The upper run of a mower's rubber track rests on a single roller, and this bracket holds that roller above the track beam. The beam's top is a flat steel face, 124 mm wide over its rounded edges. The roller's axis lies crosswise, 56 mm above that face; the roller is 100 mm in diameter and 110 mm wide, on an axle 115.6 mm long with an M12 bolt into each end. The track passes directly over the roller, so nothing may rise above it. Expect about 200 N downward, 100 N sideways on a bank, and packed mud. The shop needs 600 a year.

The loads are small; the job is to hold both axle ends square. A U bent from one 4 mm S235 blank does this with two bends and no weld of its own.

Inside it measures 116 mm, which leaves the roller 3 mm each side and lets the axle in with 0.4 mm of play. The bolts then pull the uprights onto the axle. Outside it is 124 mm, as wide as the beam, so it lines up by its edges for welding.

The uprights are 50 mm wide and end in a 25 mm radius round a 13 mm hole. Their tops reach 81 mm, well below the roller's top at 106. The roller clears the base by 56 - 50 - 4 = 2 mm. That is enough for a rigid wheel, though mud will rub there. The fork is coated with the frame after welding.

CAD program (CadQuery, mm):

```python
"""Roller fork. Carries the top roller"""

import cadquery as cq

HEAVY = 4
CLEAR = {4: 4.5, 6: 6.6, 8: 9, 10: 11, 12: 13}  # holes for screws
TOP_ROLLER = (500, 204)
BEAM_IN = 116
BEAM_TOP = 148
BEAM_OUT = BEAM_IN / 2 + HEAVY
FORK_L = 50

rise = TOP_ROLLER[1] - BEAM_TOP

inside = (
    cq.Workplane("XY", origin=(0, 0, HEAVY))
    .box(BEAM_IN, 2 * FORK_L, rise + FORK_L, centered=(True, True, False))
    .edges("|Y and <Z")
    .fillet(HEAVY)
)
side = (
    cq.Workplane("YZ")
    .moveTo(-FORK_L / 2, -1)
    .lineTo(FORK_L / 2, -1)
    .lineTo(FORK_L / 2, rise)
    .threePointArc((0, rise + FORK_L / 2), (-FORK_L / 2, rise))
    .close()
    .moveTo(0, rise)
    .circle(CLEAR[12] / 2)
    .extrude(BEAM_IN, both=True)
)
fork = (
    cq.Workplane("XY")
    .box(2 * BEAM_OUT, FORK_L, rise + FORK_L, centered=(True, True, False))
    .edges("|Y and <Z")
    .fillet(2 * HEAVY)
    .cut(inside)
    .intersect(side)
)

result = fork
```
